Inside a robot's wrist, the innermost shaft turns the tool drive through a right angle. Please design that shaft.

Datum is the point where its axis crosses the next shaft's; distances run back from there.
- Mating bevel gear: 20 teeth, module 2.5, pressure angle 20°, 1:1 at 90°, teeth 10 long
- Needle bearing, bore 25, from 31 to 47, running straight on the shaft
- Ball bearing 20 × 32 × 7, from 260 to 267, which takes the thrust
- Lip seal for Ø20, from 268.5 to 275.5
- Splined socket: 21 involute teeth, module 0.8, pressure angle 20°, engaging from about 290 to 316, pushed on blind

Between the bearings the shaft runs inside another shaft, which turns at a different speed; its bore is Ø27 from 47 to 52 and Ø25 from there on. Bearing and seal go on from the spline end. Peak torque is 47 N m at about 1,900 rpm. Flanks can't be ground after hardening. One per robot, 300 robots a year.

Bevel gear and shaft are one piece, so no key or joint has to fit beside the teeth. It is turned from 16MnCr5, the spline is hobbed and the bevel teeth are milled. Case-hardening serves the teeth and also the Ø25 journal, where the needles run on the steel itself. The journals are ground; the flanks are only polished, so each bevel tooth is 0.15 mm thin.

The needle journal begins right behind the gear, which keeps the overhang short. Between the bearings the shaft drops to Ø23, 1 mm clear of the bore all round.

The diameters fall toward the spline: 20.01 under the ball bearing, 19.95 for the seal, 18.4 over the spline. So bearing and seal slide on freely until their seats. A snap-ring groove holds the bearing. The spline's last 4 mm taper to find the socket.

The weakest section is the Ø14.5 neck where the hob runs out: 16 × 47,000 / (π × 14.5³) = 79 MPa in torsion, which this steel bears.

CAD program (CadQuery, mm):

```python
"""Twist shaft."""

import math
import cadquery as cq


def polar(r, degrees):
    return r * math.cos(math.radians(degrees)), r * math.sin(math.radians(degrees))


PRESS = 0.01
TRACK = 0.05  # a seal's track is so much smaller than the bearing that passes over it
EDGE = 0.5


class Teeth:
    def __init__(self, module, count, start=0, end=0):
        self.module = module
        self.count = count
        self.start = start
        self.end = end

    @property
    def pitch(self):
        return self.module * self.count

    @property
    def tip(self):
        return self.module * (self.count + 2)

    @property
    def thinned(self):
        """What is taken off each tooth."""
        return round(GEAR_THINNING * self.module, 2) if self.module > 1 else SPLINE_THINNING


PRESSURE_ANGLE, GEAR_THINNING, SPLINE_THINNING = math.radians(20), 0.06, 0.05  # in modules; in mm


def half_tooth(module, count, r, thinned):
    """Half the angle that an involute tooth takes at the radius."""
    pitch_r = module * count / 2
    slope = math.acos(min(1, pitch_r * math.cos(PRESSURE_ANGLE) / r))
    return (math.pi * module / 2 - thinned) / (2 * pitch_r) + math.tan(PRESSURE_ANGLE) - PRESSURE_ANGLE - math.tan(slope) + slope


def spur_gaps(teeth):
    """The gaps of a splined shaft; a tooth stands on +x."""
    m, n = teeth.module, teeth.count
    r, root = teeth.pitch / 2, 0.35

    def spot(height, turn_by, side):
        radius = r + m * height
        angle = side * (math.pi / n - half_tooth(m, n, radius, teeth.thinned) - m * turn_by / radius)
        return radius * math.cos(angle), radius * math.sin(angle)

    right, left = ([spot(height, 0, side) for height in (1.1, 0.5, 0, -0.5, root - 1.25)] for side in (-1, 1))
    gap = (
        cq.Workplane("XY", origin=(0, 0, teeth.start - 0.5))
        .moveTo(*right[0])
        .spline(right[1:], includeCurrent=True)
        .threePointArc(spot(0.34 * root - 1.25, 0.31 * root, -1), spot(-1.25, root, -1))
        .lineTo(*spot(-1.25, root, 1))
        .threePointArc(spot(0.34 * root - 1.25, 0.31 * root, 1), left[-1])
        .spline(left[-2::-1], includeCurrent=True)
        .threePointArc((r + 1.5 * m, 0), right[0])
        .close()
        .extrude(teeth.end - teeth.start + 1)
        .val()
    )
    return cq.Workplane("XY").polarArray(0, 180 / n, 360, n).eachpoint(lambda loc: gap.moved(loc))


SPLINE_LEAD = 4


MITRE_FACE = 10  # tooth length
MITRE_HEIGHTS, MITRE_ROOT = (1.3, 0.9, 0.5, 0.1, -0.3, -0.6, -0.8, -0.95), -1.18  # points of a flank and the root, in modules above the pitch cone
BASE_CONE = math.asin(math.sqrt(0.5) * math.cos(PRESSURE_ANGLE))


def mitre_spot(teeth, height, share=1.0):
    """(radius, z) of a point on a mitre gear's back cone, so many modules above the pitch cone. The apex is the origin."""
    rise = height * teeth.module * math.sqrt(0.5)
    return (teeth.pitch / 2 + rise) * share, (teeth.pitch / 2 - rise) * share


def mitre_toe(teeth):
    """How far from the apex the teeth begin, as a share of their end."""
    return 1 - MITRE_FACE / (teeth.pitch * math.sqrt(0.5))


def spherical_involute(cone):
    """How far round the axis a flank has come from the base cone."""
    cone = max(cone, BASE_CONE)
    return math.acos(math.cos(cone) / math.cos(BASE_CONE)) / math.sin(BASE_CONE) - math.acos(math.tan(BASE_CONE) / math.tan(cone))


def mitre_flank(teeth):
    """Points of the +y flank of the gap on +x, from the tip to the root, at the back cone: straight lines from the apex run through them."""
    points = []
    for height in (*MITRE_HEIGHTS, MITRE_ROOT):
        r, z = mitre_spot(teeth, height)
        angle = math.pi / (2 * teeth.count) + teeth.thinned / teeth.pitch + spherical_involute(math.atan2(r, z)) - spherical_involute(math.pi / 4)
        points.append((*polar(r, math.degrees(angle) * (0.4 if height == MITRE_ROOT else 1)), z))
    return points


def mitre_head(teeth):
    """The (diameter, z) corners of a mitre gear's blank, from the toe: tip cone and back cone."""
    spots = [mitre_spot(teeth, 1, mitre_toe(teeth)), mitre_spot(teeth, 1), mitre_spot(teeth, -1.4)]
    return [(round(2 * r, 2), round(z, 2)) for r, z in spots]


def mitre_dish(teeth):
    """The (diameter, z) corners of the hollow inside a mitre gear's toe."""
    spots = [mitre_spot(teeth, height, mitre_toe(teeth)) for height in (1, -1.4)]
    return [(round(2 * r - 0.8, 2), round(z, 2)) for r, z in spots]


def mitre_gaps(teeth):
    """The gaps of a mitre gear; a gap lies on +x."""
    far, ends = teeth.pitch * math.sqrt(0.5), []
    for distance in (far * mitre_toe(teeth) - 0.9, far + 0.3):
        left, right = (
            [cq.Vector(x, side * y, z) * (distance / ((x + z) * math.sqrt(0.5))) for x, y, z in mitre_flank(teeth)]
            for side in (1, -1)
        )
        ends.append(cq.Wire.assembleEdges([
            cq.Edge.makeSpline(left[:-1]),
            cq.Edge.makeLine(left[-2], left[-1]),
            cq.Edge.makeLine(left[-1], right[-1]),
            cq.Edge.makeLine(right[-1], right[-2]),
            cq.Edge.makeSpline(right[-2::-1]),
            cq.Edge.makeLine(right[0], left[0]),
        ]))
    gap = cq.Solid.makeLoft(ends, True)
    return cq.Workplane("XY").polarArray(0, 0, 360, teeth.count).eachpoint(lambda loc: gap.moved(loc))


TWIST_SPLINE = Teeth(0.8, 21, 290, 316)
MITRE_TEETH = Teeth(2.5, 20)
MITRE_HEAD = mitre_head(MITRE_TEETH)
MITRE_DISH = mitre_dish(MITRE_TEETH)
TWIST_NEEDLES, TWIST_BEARING = (31, 47), (260, 267)  # the needles take the mitre's radial load, the ball bearing its thrust
TWIST_RING, TWIST_CONE = (19.2, 267, 268.3), (277, 280)
TWIST_SHAFT = [  # (diameter, z)
    (0, MITRE_DISH[1][1]),
    *reversed(MITRE_DISH),
    *MITRE_HEAD,
    (36, MITRE_HEAD[-1][1]),
    (36, 29 - EDGE),
    (36 - 2 * EDGE, 29),
    (25, 29),
    (25, TWIST_NEEDLES[1] + 2 - EDGE),
    (25 - 2 * EDGE, TWIST_NEEDLES[1] + 2),
    (23, TWIST_NEEDLES[1] + 2),
    (23, TWIST_BEARING[0] - EDGE),
    (23 - 2 * EDGE, TWIST_BEARING[0]),
    (20 + PRESS, TWIST_BEARING[0]),
    (20 + PRESS, TWIST_RING[1]),
    (TWIST_RING[0], TWIST_RING[1]),
    (TWIST_RING[0], TWIST_RING[2]),
    (20 - TRACK, TWIST_RING[2]),
    (20 - TRACK, TWIST_CONE[0]),
    (TWIST_SPLINE.tip, TWIST_CONE[1]),
    (14.5, TWIST_CONE[1]),
    (14.5, TWIST_SPLINE.start),
    (TWIST_SPLINE.tip, TWIST_SPLINE.start),
    (TWIST_SPLINE.tip, TWIST_SPLINE.end - SPLINE_LEAD),
    (TWIST_SPLINE.tip - 5 * TWIST_SPLINE.module, TWIST_SPLINE.end),
    (0, TWIST_SPLINE.end),
]

result = (
    cq.Workplane("XZ")
    .polyline([(d / 2, z) for d, z in TWIST_SHAFT])
    .close()
    .revolve(360, (0, 0, 0), (0, 1, 0))
    .cut(mitre_gaps(MITRE_TEETH), clean=False)
    .cut(spur_gaps(TWIST_SPLINE), clean=False)
)
```
